The operator opens a resin tank by hand for cleaning, and it must hold 3 bar when shut. This is the closure. Datum: the tank's axis.

- It rests on a flat flange, 274 mm bore and 306 mm outside, with an O-ring whose groove reaches a radius of 147.5 mm.
- Four M10 swing bolts stand at a radius of 172 mm, at 45, 135, 225 and 315 degrees. They swing outward; their nuts have 25 mm collars.
- Connections: a welded filling neck with a 30 mm spigot and a 68 mm collar; a G1/4 vent valve; a spare G1/4; a G1/2 in the middle.
- Contents: resin or hardener. It is wiped with solvent.
- 240 a year.

At 3 bar the pressure lifts with 0.3 × π × 147.5² = 20.5 kN, or 5.1 kN per bolt, and the plate has to stay flat enough to seal. I use flat 304 plate, laser cut, then drilled and tapped. The seal's groove is in the flange, so the lid needs no milling.

Carried at the bolts' radius, the middle bends by about 1.75 kN·mm per mm. At 12 mm thickness that is 6 × 1750 / 12² = 73 MPa, and up to twice that at the central hole, against a yield of 205. At 10 mm the hole's edge would reach 210.

The disc is 320 mm across, with four lugs 36 mm wide. Each has a 12 mm slot open outward, so a loosened bolt swings clear without its nut coming off. 12 mm of metal on each side carry the collar.

The outer ports lie at a radius of 110 mm, between the lugs and inside the seal. The neck's hole is 30.2 mm.

The model, in FreeCAD:

```python
"""Tank lid."""

import FreeCAD as App
import Part
from FreeCAD import Vector

TANK_D = 280
TANK_LUGS = (45, 135, 225, 315)
LID_T = 12
LID_RIM = 20
SWING_OUT = 32
PORT_R = 110
G14 = (13.157, 1.337)
G12 = (20.955, 1.814)
DOWN = Vector(0, 0, -1)
UP = Vector(0, 0, 1)
ORIGIN = Vector(0, 0, 0)

d = TANK_D
lugs = TANK_LUGS
ports = [(0, PORT_R, 30.2), (-PORT_R, 0, G14[0]), (PORT_R, 0, G14[0]), (0, 0, G12[0])]

swing = d / 2 + SWING_OUT

# One lug on the x axis, with rounded corners
lug = Part.makeBox(44, 36, LID_T, Vector(swing - 8 - 22, -18, -LID_T))
corners = [e for e in lug.Edges if e.BoundBox.ZLength > LID_T / 2]
lug = lug.makeFillet(10, corners)

# Its slot, round at the inner end and open at the outer end
a = Vector(swing, 6, 0)
b = Vector(swing, -6, 0)
c = Vector(swing + 20, -6, 0)
e = Vector(swing + 20, 6, 0)
outline = Part.Wire([
    Part.Arc(a, Vector(swing - 6, 0, 0), b).toShape(),
    Part.LineSegment(b, c).toShape(),
    Part.LineSegment(c, e).toShape(),
    Part.LineSegment(e, a).toShape(),
])
slot = Part.Face(outline).extrude(DOWN * LID_T)
lug = lug.cut(slot)

# The disc's seam lies inside the first lug
disc = Part.makeCylinder(d / 2 + LID_RIM, LID_T, Vector(0, 0, -LID_T))
disc = disc.rotated(ORIGIN, UP, lugs[0])
cover = disc.multiFuse([lug.rotated(ORIGIN, UP, angle) for angle in lugs])
cover = cover.removeSplitter()

for x, y, size in ports:
    cover = cover.cut(Part.makeCylinder(size / 2, LID_T, Vector(x, y, 0), DOWN))

result = cover
Part.show(result)
```
